Solar panels on a rover are built as flat sandwiches, each covering a sixth of a disc. Needed is the face sheet, the same for top and underside.

What it meets, measured from the disc's centre:
- a 10 mm aluminium frame with foam in its windows, to which it is bonded flush; the outline is a 60° sector from 65 to 696 mm radius, 1 mm short of each fold line;
- twelve M3 hinge screws: pairs 36 mm apart, centred at 150, 400 and 630 mm, 8 mm from each fold line;
- three M5 screws on the middle line at 121, 266 and 411 mm;
- on the top sheet, glass-covered solar cells of 0.24 kg, which need a flat bed.

People fold the panels by hand and grip them by the edge. A drive lifts the whole disc, so a sheet may weigh no more than 0.4 kg. Sun and rain. 48 a year.

The sheet's area is 0.25 m², so the weight limit sets the thickness: in aluminium, 0.5 mm weighs 0.34 kg and 1 mm would weigh 0.67 kg. At 0.5 mm it is limp alone, but bonded 10 mm from its twin it works in plain tension or compression, and the foam keeps it flat under the cells.

I take 5052-H32, which stands weather well under paint, and laser-cut outline and holes together. The holes are 4 mm for the M3 screws and 6 mm for the M5. They are oversize, so the threads in the frame alone place the screws and a small error in bonding does no harm.

A cut edge this thin is sharp, and hands hold it. Its outer corner is therefore broken on the router. The inner corner lies on the frame and needs nothing. The holes are symmetric about the middle line, so one sheet turns over to serve either face.

The part in build123d (millimetres):

```python
"""Sector skin."""

import math
from functools import cache
from build123d import *

ARRAY_R = 696
ARRAY_X = 716
ARRAY_EYE = 65
SECTORS = 6
SECTOR_GAP = 2
SKIN_T = 0.5
HINGE_AT = (150, 400, 630)
LEAF_SCREWS = [(x, 8) for x in (-18, 18)]
ROOT_X = 75
SPAR_SCREWS = (230, 375, 520)
BASE = (Align.CENTER, Align.CENTER, Align.MIN)
CUT = Mode.SUBTRACT
UP = (0, 0, 1)


def sin(degrees):
    return math.sin(math.radians(degrees))


def cos(degrees):
    return math.cos(math.radians(degrees))


def frame(at, z, x=None):
    """A place whose z axis points along z."""
    return Plane(origin=at, z_dir=z, x_dir=x).location


def holes(d, starts, along, depth):
    """Holes of one size and depth, in the piece being built."""
    with Locations(*[frame(start, along) for start in starts]):
        Cylinder(d / 2, depth, align=BASE, mode=CUT)


def level(points, z):
    return [(x, y, z) for x, y in points]


HALF_SECTOR = 180 / SECTORS
EDGE_HOLES = [((r + u) * cos(HALF_SECTOR) + v * sin(HALF_SECTOR), side * ((r + u) * sin(HALF_SECTOR) - v * cos(HALF_SECTOR))) for side in (-1, 1) for r in HINGE_AT for u, v in LEAF_SCREWS]


def sector(inset):
    """A sector's outline, drawn in by `inset`."""
    apex = (SECTOR_GAP / 2 + inset) / sin(HALF_SECTOR)
    with BuildSketch() as shape:
        Polygon((apex, 0), *((apex + 2 * ARRAY_R * cos(HALF_SECTOR), side * 2 * ARRAY_R * sin(HALF_SECTOR)) for side in (-1, 1)), align=None)
        Circle(ARRAY_R - inset, mode=Mode.INTERSECT)
        Circle(ARRAY_EYE + inset, mode=CUT)
    return shape.sketch


SPAR_HOLES = [(ARRAY_X - ROOT_X - x, 0) for x in SPAR_SCREWS]


@cache
def make_sector_skin():
    with BuildPart() as skin:
        extrude(sector(0), amount=SKIN_T, dir=UP)
        holes(4, level(EDGE_HOLES, 0), UP, SKIN_T)
        holes(6, level(SPAR_HOLES, 0), UP, SKIN_T)
    return skin.part


result = make_sector_skin()
```
